On our robot's last axis we need the rotating piece to which customers bolt their tools. It also brings two air lines, at 5 bar, out of the wrist.

With z = 0 on the roll reducer's output face: that output has a 24 mm rim and six M3 threads, 5 mm deep, on 13 mm. The reducer's fixed housing surrounds the rim up to z = -2.5. The fixed wrist cap surrounds the piece up to z = 16, with a 35.25 mm bore. Three O-rings, 35 x 2, lie in that bore at z = 1.9, 7.6 and 13.3. The air arrives between them, at z = 4.75 and 10.45. The cap's front face has a 4 mm hole, 5 mm deep and 26.5 mm from the axis: a pin put through our piece into it finds the axis's zero.

The tool face stands at z = 34 and follows ISO 9409-1-31.5-4-M5: 40 h8 pilot, 20 H7 recess 6 mm deep, four M5 on 31.5 mm and a 5 H7 dowel hole. Both air lines must leave on this face, 14.5 mm from the axis on opposite sides.

Torque peaks at 10 N m; the piece turns ±200° at up to 35 rpm. 600 a year.

The O-rings rub on this piece all its life, and customers screw tools on and off, so it is C45 steel. It is turned from both ends; the journal is then ground and hard chromed, and the rest blackened.

The 34.94 mm journal leaves 0.15 mm to the cap all round. A 63 mm disc follows 0.5 mm in front of the cap and hides the gap. The 40 mm pilot stands 10 mm ahead of it.

Six M3 x 25 screws go in from the tool side, through the recess, and seat at z = 21. A 24 mm counterbore at the back centres the piece on the reducer.

For each air line a 2.5 mm hole runs back from the tool face, and a 1.4 mm cross hole meets it between two O-rings. The cross holes are countersunk, so their edges don't cut the rings at assembly. At the tool face each hole has a seat for a small O-ring.

A reamed 4 mm hole through the disc takes the zero pin. It lies on the same side as the air line from z = 4.75.

The part in FreeCAD (millimetres):

```python
"""Tool flange.

z runs toward the tool, from the wrist's centre: the reducer's output face, z = 0 in the brief, lies here at z = 38.
"""

import math
import FreeCAD as App
import Part
from FreeCAD import Vector

FLANGE_T = 72
CAP_T = 54
DISC_D, DISC_T = 63, 62
RUN = 0.06
GEAR_11_LENGTH, GEAR_11_OUT, GEAR_11_OUT_PCD, GEAR_11_OUT_N = 20, 24, 13, 6
PITCHES = {2.5: 0.45, 3: 0.5, 4: 0.7, 5: 0.8, 8: 1.25, 10: 1.5}
CLEARANCE = {2.5: 2.9, 3: 3.4, 4: 4.5, 5: 5.5, 8: 9}
MASTER_D = 4
ROLL_MASTER_R = 26.5
SEAL_GROOVE = (1.4, 0.8)  # for 1 mm O-rings that stand still or slide
UNION_JOURNAL = 35
SEAL_STEP = 5.7
AIR_D = 2.5
ROLL_SEAL_T = 39.9
TOOL_AIR_R = 14.5
LEDGE_T = 10
ADAPTER_H = 8
ROLL_FACE_T = LEDGE_T + ADAPTER_H + GEAR_11_LENGTH
TOOL_PCD, TOOL_PILOT, TOOL_RECESS, TOOL_RECESS_H, TOOL_SCREW_T = 31.5, 40, 20, 6, 59  # ISO 9409-1-31.5-4-M5


def polar(r, angle):
    return r * math.cos(math.radians(angle)), r * math.sin(math.radians(angle))


def ring(pcd, n, start=0):
    return [polar(pcd / 2, start + k * 360 / n) for k in range(n)]


def broken(profile):
    """A turned profile of (diameter, z); a third number chamfers that corner. Gives (radius, z)."""
    points, out = [Vector(p[0] / 2, p[1], 0) for p in profile], []
    for k, p in enumerate(profile):
        if len(p) > 2:
            for q in (points[k - 1], points[(k + 1) % len(points)]):
                corner = points[k] + (q - points[k]).normalize() * p[2]
                out.append((corner.x, corner.y))
        else:
            out.append((p[0] / 2, p[1]))
    return out


def turned(points):
    """Revolves a profile of (radius, z) about z."""
    wire = Part.makePolygon([Vector(r, 0, z) for r, z in [*points, points[0]]])
    return Part.Face(wire).revolve(Vector(0, 0, 0), Vector(0, 0, 1), 360)


def on_top(z, points):
    return [App.Placement(Vector(x, y, z), App.Rotation()) for x, y in points]


def on_bottom(z, points):
    return [App.Placement(Vector(x, y, z), App.Rotation(Vector(1, 0, 0), 180)) for x, y in points]


def on_rim(r, angle, z):
    """A place on a round face, looking outward."""
    turn = App.Placement(Vector(0, 0, 0), App.Rotation(Vector(0, 0, 1), angle))
    return turn * App.Placement(Vector(r, 0, z), App.Rotation(Vector(0, 1, 0), 90))


def holes(places, d, depth, blind=False, tap=None, tap_depth=0, bore=None, sink=0):
    """Cutters for a pattern: counterbore or countersink, thread at its major diameter, bore and drill point."""
    mouth = (tap or d) / 2
    if bore:
        steps = [(bore[0] / 2, 0), (bore[0] / 2, bore[1]), (mouth, bore[1])]
    elif sink:
        steps = [(sink / 2, 0), (mouth, sink / 2 - mouth)]
    else:
        steps = [(mouth, 0)]
    if tap and blind:
        steps += [(mouth, tap_depth), (d / 2, tap_depth), (d / 2, depth)]
    else:
        steps += [(mouth, depth)]
    cutter = turned([(r, -z) for r, z in [(0, 0), *steps, (0, depth + 0.3 * d * blind)]])
    return [cutter.transformed(place.toMatrix()) for place in places]


def tapped(places, m, depth, blind=False):
    return holes(places, round(m - PITCHES[m], 2), depth + 3 * PITCHES[m] * blind, blind, m, depth)


def cleared(places, m, depth):
    return holes(places, CLEARANCE[m], depth)


def seal_levels(first):
    return [first + k * SEAL_STEP for k in range(3)]


def air_levels(first):
    return [z + SEAL_STEP / 2 for z in seal_levels(first)[:2]]


def journal_ports(angles, first, r):
    """Cross holes from a journal to the air ways at that radius; their mouths are countersunk, to pass under the O-rings."""
    return holes([on_rim(UNION_JOURNAL / 2, a, z) for a, z in zip(angles, air_levels(first))], 1.4, UNION_JOURNAL / 2 - r, True, sink=2.2)


FACE_SEAL = (5.2, SEAL_GROOVE[1])
RECESS_T, TOOL_AIR, DOWEL = FLANGE_T - TOOL_RECESS_H, (180, 0), (0, TOOL_PCD / 2)
FLANGE_HOLES = {"tool": tapped(on_top(FLANGE_T, ring(TOOL_PCD, 4, 45)), 5, 8.5, blind=True),
                "dowel": holes(on_top(FLANGE_T, [DOWEL]), 5, 7, True),  # 5 H7
                "output": cleared(on_bottom(ROLL_FACE_T, ring(GEAR_11_OUT_PCD, GEAR_11_OUT_N)), 3, TOOL_SCREW_T - ROLL_FACE_T),
                **{f"air {k + 1}": holes(on_top(FLANGE_T, [polar(TOOL_AIR_R, a)]), AIR_D, FLANGE_T + 1 - z, True, bore=FACE_SEAL)
                   for k, (a, z) in enumerate(zip(TOOL_AIR, air_levels(ROLL_SEAL_T)))},
                "mastering": holes(on_top(DISC_T, [(-ROLL_MASTER_R, 0)]), MASTER_D, DISC_T - CAP_T - 0.5),
                "cross": journal_ports(TOOL_AIR, ROLL_SEAL_T, TOOL_AIR_R)}


def tool_flange_profile():
    journal = UNION_JOURNAL - RUN
    return [(7, ROLL_FACE_T), (GEAR_11_OUT, ROLL_FACE_T), (GEAR_11_OUT, ROLL_FACE_T - 1.5, 0.3), (journal, ROLL_FACE_T - 1.5, 0.8),
            (journal, CAP_T + 0.5), (DISC_D, CAP_T + 0.5, 0.4), (DISC_D, DISC_T, 0.4),
            (TOOL_PILOT - 0.02, DISC_T), (TOOL_PILOT - 0.02, FLANGE_T, 0.5), (TOOL_RECESS, FLANGE_T, 0.4), (TOOL_RECESS, RECESS_T),
            (19, RECESS_T), (19, TOOL_SCREW_T), (7, TOOL_SCREW_T)]


flange = turned(broken(tool_flange_profile()))
for cutters in FLANGE_HOLES.values():
    for cutter in cutters:
        flange = flange.cut(cutter)

result = flange.removeSplitter()
Part.show(result)
```
